A 7.5 kg robot is lifted by a tube across its shoulders. This part joins one end of that tube to the side frame; ten are needed a year.

- Tube: aluminium, 13 mm outside, 10.6 mm inside, 157 mm long.
- Frames: 3.04 mm plates standing 160 mm apart, each with one 4.5 mm hole on the tube's axis.
- Load: 110 N across the tube at each end, which is half of three times the robot's weight.
- The frames are fitted from outside with a hand key. Nobody can reach into the tube, and the part must not turn in the tube while the joint is tightened.

With no access inside the tube, the thread has to be in this part. I turn a plug from 6061 bar and tap it M4 right through, so an M4 x 12 screw from outside engages about 9 mm after the frame.

The tube is 3 mm shorter than the gap, so each plug has a 1.5 mm collar. At 13 mm across it matches the tube and gives the frame a flat face to clamp on. The spigot is 10.5 mm in diameter and 10.5 mm long, 0.1 mm smaller than the bore to leave room for adhesive.

The bond has to resist tightening. At 2 N m it sees 2,000 / 5.25 = 381 N on 330 mm², or 1.2 MPa, which is low for epoxy on aluminium. A 0.5 mm chamfer leads the spigot in. Collar, spigot and thread are made in one chucking, and the part is then parted off.

The part in CadQuery (millimetres):

```python
"""Handle end. Tapped through, and bonded into the handle's tube."""

import cadquery as cq

END_CHAMFER = 0.5
HANDLE_D = 13
HANDLE_WALL = 1.2
HANDLE_END, HANDLE_COLLAR, GLUE_PLAY = 12, 1.5, 0.1                    # an end plug's length, and its collar's

r = HANDLE_D / 2 - HANDLE_WALL - GLUE_PLAY / 2

result = (
    cq.Workplane("XY")
    .circle(HANDLE_D / 2)
    .extrude(HANDLE_COLLAR)
    .faces(">Z")
    .workplane()
    .circle(r)
    .extrude(HANDLE_END - HANDLE_COLLAR)
    .faces(">Z")
    .edges()
    .chamfer(END_CHAMFER)
    .faces(">Z")
    .workplane()
    .hole(4)
)
```
